Staff lift the front end of a weight bench by this handle to roll it away. It sits between two upright steel ears at the front foot. The ears are 5 mm thick, with inner faces 170 mm apart, and each has a 10.3 mm hole on the handle's axis. Only the ears' outer sides can be reached with a tool.

The lift is up to 250 N, taken with one bare hand, many times a week. The handle must not turn or rattle. It will meet sweat and disinfectant. Quantity: 2,000 a year.

A 28 mm round bar fills the hand. As a plain beam it sees 250 × 169 / 4 = 10.6 N m, or about 5 MPa, so strength does not set the diameter and mild steel is enough.

I use solid bar so that the ends can be tapped. An M10 screw then goes in through each ear from outside, the only side that can be reached. The thread is 22 mm deep in a hole drilled to 28 mm, which leaves room for the tap's lead. A 25 mm screw with a 2 mm washer reaches 18 mm into it.

The bar is 169.4 mm long. It drops between the ears with 0.6 mm to spare, and the screws draw the ears in and clamp it against turning. It is turned, with 0.5 mm chamfers at the ends, and powder coated with the threads masked.

CAD program (CadQuery, mm):

```python
"""Handle."""

import cadquery as cq

PLATE = 5
BAR_EDGE = 0.5  # chamfer of turned bars
FOOT_WIDTH = 180
HANDLE_D = 28
THREAD_DEPTH, DRILL_DEPTH = 22, 28  # in the handle's ends
FOLD_PLAY = 0.6  # the bar goes loosely between the ears, and its screws draw them in
HANDLE_LENGTH = FOOT_WIDTH - 2 * PLATE - FOLD_PLAY

part = (
    cq.Workplane("XY")
    .circle(HANDLE_D / 2)
    .extrude(HANDLE_LENGTH / 2, both=True)
    .faces("<Z or >Z")
    .edges()
    .chamfer(BAR_EDGE)
)
for end in ("<Z", ">Z"):
    part = part.faces(end).workplane().hole(10, THREAD_DEPTH)  # M10
    part = part.faces(end).workplane().hole(8.5, DRILL_DEPTH)

result = part
```
